Leads of 7 and 4 mm must cross an open 27 mm high slot between two decks of a robot, unseen and dry, while a lidar in the slot looks past them from 186 mm away. Taking the slot's floor as zero, a 2 mm sheet and a 5 mm deck lie below it, down to -7 mm, and the same pair lies above, from 27 to 34 mm, all with 24.3 mm holes in line; liquid spilled on the upper deck can stand up to 7 mm deep while it drains. The sheets must be held apart here, no fastener is wanted, and 2,000 are needed a year, two for each robot.

The tube is turned from black acetal rod: it needs no paint, it does not rust, and its smooth bore does not chafe the leads.

A body 30 mm across and 27 mm long fills the slot. Its shoulders stand 3 mm proud of the 24 mm spigots all round, so the two sheets trap it and it needs no screw. From the lidar it hides 30 / 186, about 9° of view, which is a reason to keep the body slim.

Each spigot is 22 mm long. The upper one passes sheet and deck and stands 15 mm above the deck, twice the depth that spilled liquid can reach. The lower one is the same, so the tube cannot be fitted upside down.

The upstand keeps liquid out of the bore, but not out of the slot. The spigot has a gap of 0.15 mm all round in its 24.3 mm holes. Left open, it lets liquid that stands on the upper deck seep down the outside of the tube, and drip onto the leads below. So a 2 mm bead of butyl sealant, which clings to acetal too, is pressed round the spigot on top of the upper deck, once that deck has been lowered over the tube. A thicker one would not fit: beside one of the two tubes, an air duct on that deck leaves only 2.5 mm. The bead stays soft: it is peeled off when the deck has to be lifted, and a new one is pressed on afterwards.

The 19 mm bore passes both leads side by side and leaves a 2.5 mm wall. Its mouths are broken by 0.3 mm, and the spigots' ends by 0.5 mm to enter the holes.

The model, in build123d:

```python
"""Cable tube. It stands proud of the upper deck, so that nothing runs down its bore, and is sealed to that deck with butyl."""

from build123d import *

UP = (Align.CENTER, Align.CENTER, Align.MIN)
LEAD_IN, THREAD_MOUTH = 0.5, 0.3
DECK_T, LINER_T = 5, 2
SLOT_FLOOR, SLOT_ROOF = 265, 292
SPIGOT_D = 24
CABLE_TUBE_D = 30
CABLE_TUBE_BORE = 19
TUBE_UPSTAND = 15
SLOT_H = SLOT_ROOF - SLOT_FLOOR
TUBE_SPIGOT = LINER_T + DECK_T + TUBE_UPSTAND
d = CABLE_TUBE_D
spigot = TUBE_SPIGOT
bore = CABLE_TUBE_BORE

with BuildPart() as body:
    Cylinder(d / 2, SLOT_H, align=UP)
    with Locations((0, 0, -spigot)):
        Cylinder(SPIGOT_D / 2, SLOT_H + 2 * spigot, align=UP)
    ends = body.edges().filter_by(GeomType.CIRCLE).group_by(Axis.Z)
    chamfer(ends[0] + ends[-1], LEAD_IN)
    Hole(bore / 2)
    mouths = body.edges().filter_by(GeomType.CIRCLE).group_by(SortBy.RADIUS)[0]
    chamfer(mouths, THREAD_MOUTH)

result = body.part
```
